Two long braces run fore and aft between the drone's legs, and two cross braces tie them together. Your part is the joint where a cross brace meets a long one.

All braces are carbon tube, 25 mm outside and 21 mm inside. The long brace runs through unbroken. The cross brace meets it at a right angle, axes crossing, and its end stops 17 mm from the long brace's axis. Along the long brace, the next fitting starts 32 mm from the cross brace's axis.

A hard landing spreads the legs and pulls on the joint with about 400 N along the cross brace. It may also push. The joint must hold its place on the long brace while it is being assembled. Mud and rain are normal. 320 a year.

Cutting the long brace would waste its strength, so the joint is a ring that slides over it, with a socket on one side for the cross brace.

Both bores are 25.2 mm, which leaves a 0.1 mm bond line all round. The socket is 25 mm deep, one tube diameter. 400 N on its 1,960 mm² of glue is only 0.20 MPa. Two 3.2 mm rivets back up the bond in case it peels.

The ring is 36 mm long, well inside the room along the brace, and 3.4 mm thick. The socket's wall is 2.6 mm, and 4.4 mm of metal separates the bores. A 3 mm dowel opposite the socket fixes the ring's place and angle while the glue sets.

It is 6061, milled from a block in three set-ups. Only the glue line keeps carbon and aluminium apart in the wet, so it must be filled all round. Two things get past it: the stainless rivets and the steel dowel touch both, and the cross brace's cut end meets the socket's floor with no gap. So the rivets and the dowel go in wet with glue, which keeps water out of their holes, and the cut end is sealed with glue that has set before the tube goes in.

The model, in OpenSCAD:

```openscad
// Brace tee. z runs along the long brace, which lies level on the drone, and x along the cross brace; the origin is where their axes cross.

$fn = 96;

BOND = 0.2;
BRACE_D = 25;
BOSS_D = 31;
TEE_D = 32;
TEE_L = 36;
TEE_BOSS_L = 42;
CROSS_START = 17;
TEE_RIVETS = [26, 36];
GEAR_DOWEL_HOLE = 3.1;
SMALL_RIVET_HOLE = 3.3;
SHOULDER = 18;
LEAD_IN = 0.5;
eps = 0.01;

module outline() {
    intersection() {
        hull() {
            circle(d = TEE_D);
            translate([0, -BOSS_D / 2]) square([SHOULDER + 8, BOSS_D]);
        }
        translate([-TEE_D, -TEE_D]) square([TEE_D + SHOULDER, 2 * TEE_D]);
    }
}

// A hole up from z = 0, with an optional chamfer at its mouth.
module bore(d, depth, lead_in = 0) {
    translate([0, 0, -eps]) cylinder(d = d, h = depth + eps);
    if (lead_in > 0)
        translate([0, 0, -eps])
            cylinder(r1 = d / 2 + lead_in + eps, r2 = d / 2, h = lead_in + eps);
}

// A ring on one tube with a socket for a brace at an angle to it; rivets in the socket's +z side, and a dowel opposite its floor.
module tee() {
    difference() {
        union() {
            linear_extrude(TEE_L, center = true) outline();
            translate([SHOULDER - eps, 0, 0]) rotate([0, 90, 0])
                cylinder(d = BOSS_D - 0.6, h = TEE_BOSS_L - SHOULDER + eps);
        }
        for (a = [0, 180])
            rotate([a, 0, 0]) translate([0, 0, -TEE_L / 2])
                bore(BRACE_D + BOND, TEE_L / 2 + eps, LEAD_IN);
        translate([TEE_BOSS_L, 0, 0]) rotate([0, -90, 0])
            bore(BRACE_D + BOND, TEE_BOSS_L - CROSS_START, LEAD_IN);
        for (x = TEE_RIVETS)
            translate([x, 0, 0]) bore(SMALL_RIVET_HOLE, BOSS_D / 2);
        rotate([0, -90, 0]) bore(GEAR_DOWEL_HOLE, CROSS_START);
    }
}

tee();
```
